At its loading station a swinging turret is locked by a stainless pin that drops into a fixed receiver, 150 mm from the swing's axis. The receiver stands on a plate 9.5 mm thick with a 5.5 mm hole, through which an M5 x 16 screw comes from below; counted from the plate's top, the pin is 8 mm across, its tip ends at 12 mm when locked and tapers to 6 mm over its last 2 mm, and the raised pin and its guide pass over at 18 mm. A careless push of 100 N on the turret, 400 mm out, loads the pin sideways with 267 N, and the pin should enter though the turret stops a little off; 200 receivers a year, in a cleanroom.

The pin will slide in and out of this piece for the unit's whole life, so I turn it from brass C360: it doesn't seize on stainless, and it wears before the pin does.

It stands 17 mm high, which leaves 1 mm under the passing pin. The pocket is 8.1 mm wide and 8 mm deep, 3 mm deeper than the pin goes. A 0.8 mm chamfer opens its mouth to 9.7 mm, so the 6 mm tip still finds it when it is (9.7 - 6) / 2 = 1.85 mm off, or 0.7° of swing.

Below the chamfer 2.2 mm of the pin's full diameter bears on the wall: 267 / (8 x 2.2) = 15 MPa. The same force acts about 15 mm above the plate. On a base 15 mm across it adds 267 x 15 / 7.5 = 534 N to the pull in the M5 screw, which the screw can take.

The outside is knurled, to be held while the screw is tightened.

The model, in CadQuery:

```python
"""Lock socket. Knurled, to be held while its screw is tightened."""

import cadquery as cq

SOCKET_D, SOCKET_H = 15, 17
SOCKET_DEPTH = 8
LOCK_PIN_D = 8

bore = LOCK_PIN_D + 0.1
socket = (
    cq.Workplane("XY")
    .circle(SOCKET_D / 2)
    .extrude(SOCKET_H)
    .faces(">Z")
    .workplane()
    .cboreHole(5, bore, SOCKET_DEPTH)
    .faces(">Z")
    .edges()
    .chamfer(0.8)
)

result = socket
```
